The left outer wall of our chromatograph is also the wall of its 8 °C sample chamber. In a 30 °C room at 50 % humidity, dew must not form on the outside. Please design a lining for the inner face of that steel panel.

Measure from the cabinet's foremost face (y) and from the bench (z). The chamber's wall runs from a ledge at z 300 to a deck at z 478, and back to a wall at y 464. In front, the panel's folded flange takes up y 54 to 58. Between z 300 and 421, flange and panel are cut away there, and the lining has to close the gap. A moving bridge passes 2 mm from the panel's face and must never touch the lining. We need 1,500 a year.

The passing bridge decides the thickness: 1 mm of foam leaves 1 mm of air. With 8 W/m²K on each side, bare steel would sit at 19.0 °C outside. The foam adds 0.001 / 0.035 = 0.029 m²K/W and lifts that to 20.1 °C. The dew point is 18.4 °C, so the margin is small but better than without.

The sheet is cut on a steel-rule die and bonded flat. It covers y 58 to 462 and z 301 to 477, 1 to 2 mm short of ledge, deck and rear wall, so that no edge is pushed up toward the bridge. A tongue runs forward to y 54 between z 301 and 420 and covers the cut-out in the panel but for 1 mm at each end. The sheet has no openings: any slot would bare the steel to the cold air, and the outside there would fall toward 19.0 °C. That is still free of dew, but only 0.6 K above the dew point, where the whole sheet keeps 1.7 K.

The part in OpenSCAD (millimetres):

```openscad
// Chamber lining. Here x is the brief's y, and y is its z; z runs from the panel's inner face into the chamber.

$fn = 96;

LINING = 1;
CHASSIS_Y = 54;
SPLASH_Y = 464;
UPPER_DECK_Z = 478;
OPENING_Z = [188, 421];
LEDGE_Z = 300;

// A rectangle between two values on each axis.
module span_rect(x, y) {
    translate([x[0], y[0]])
        square([x[1] - x[0], y[1] - y[0]]);
}

function inset(span, by) = [span[0] + by, span[1] - by];

module lining() {
    linear_extrude(LINING)
        union() {
            span_rect([CHASSIS_Y + 4, SPLASH_Y - 2], inset([LEDGE_Z, UPPER_DECK_Z], 1));
            span_rect([CHASSIS_Y, CHASSIS_Y + 4], inset([LEDGE_Z, OPENING_Z[1]], 1));
        }
}

lining();
```
